- For emergencies: a hand-turned shaft swings this arm, and its peg presses a tug's tow pin down when power has failed.
- Datum: shaft axis. 0° is level; the arm swings through it from up to down.
- Shaft: 12 mm, with a flat 4.5 mm from the axis.
- Peg: hardened 8 mm dowel, 30 mm long, parallel to the shaft. It meets a plate whose edge lies 12 mm in front of the arm.
- That plate's top is 16 mm above the axis with the pin up and must go to 44 mm below it.
- End stops: two 10 mm round heads, 22 mm from the axis, at 143° either side of level. The arm should rest past dead centre at both ends.
- Torque by wrench: up to 15 N m.
- A bulkhead lies behind; 20 mm are free between it and the plate's edge.
- 240 pieces a year.

To reach 44 mm below the axis with a peg of 4 mm radius, the peg must sit 40 mm out. The arm is therefore a plain link with round ends, 60 mm long overall, laser-cut from 8 mm C45.

Its width is tied to the stops. At 20 mm, its flanks meet the heads 100° either side of level, so it rests 10° past centre at both ends. Below, the spring-loaded plate holds it there; above, its own weight does. The peg passes 44 mm at dead centre and rests at 40 × cos 10° + 4 = 43.4 mm, so the pin stays 0.6 mm proud of the tug's deck. That does no harm, as the pulls on the lid stand 5 mm proud.

At 15 N m the steel beside the shaft hole sees 15,000 / 415 mm³ = 36 MPa. The flat works much harder. Half its width, 4 mm, bears on the arm's 8 mm at a mean lever of 2.65 mm: 15,000 / 2.65 = 5,700 N, or 180 MPa on average and 360 MPa at the edge, where C45 begins to yield (about 340 MPa). A full 15 N m may bruise that edge and add some play, but the arm still holds: yielded right across, that half carries 340 × 8 × 4² / 2 = 22,000 N mm, or 22 N m. The peg's load is 15 N m / 0.04 m = 375 N with the arm level.

The shaft hole is 12.1 mm with a flat, so torque passes by shape and the arm can only go on one way round. The peg's hole is reamed to 7.97 mm for a press fit. Blackening is enough indoors.

The part in CadQuery (millimetres):

```python
"""Release arm."""

import math

import cadquery as cq

PEG_SEAT_D = 7.97  # undersize reamer for a hardened 8 mm dowel
RELEASE_THROW = 40
RELEASE_D = 12
RELEASE_FLAT = 4.5
ARM_W = 20
ARM_T = 8

ARM_TIP = (RELEASE_THROW, 0)


def make_release_arm():
    # D-shaped bore with running clearance on the round and the flat
    bore_r = RELEASE_D / 2 + 0.05
    flat_x = RELEASE_FLAT + 0.1
    flat_y = math.sqrt(bore_r**2 - flat_x**2)

    return (
        cq.Workplane("XY")
        .moveTo(RELEASE_THROW / 2, 0)
        .slot2D(RELEASE_THROW + ARM_W, ARM_W)
        .moveTo(*ARM_TIP)
        .circle(PEG_SEAT_D / 2)
        .moveTo(flat_x, -flat_y)
        .threePointArc((-bore_r, 0), (flat_x, flat_y))
        .close()
        .extrude(ARM_T)
    )


result = make_release_arm()
```
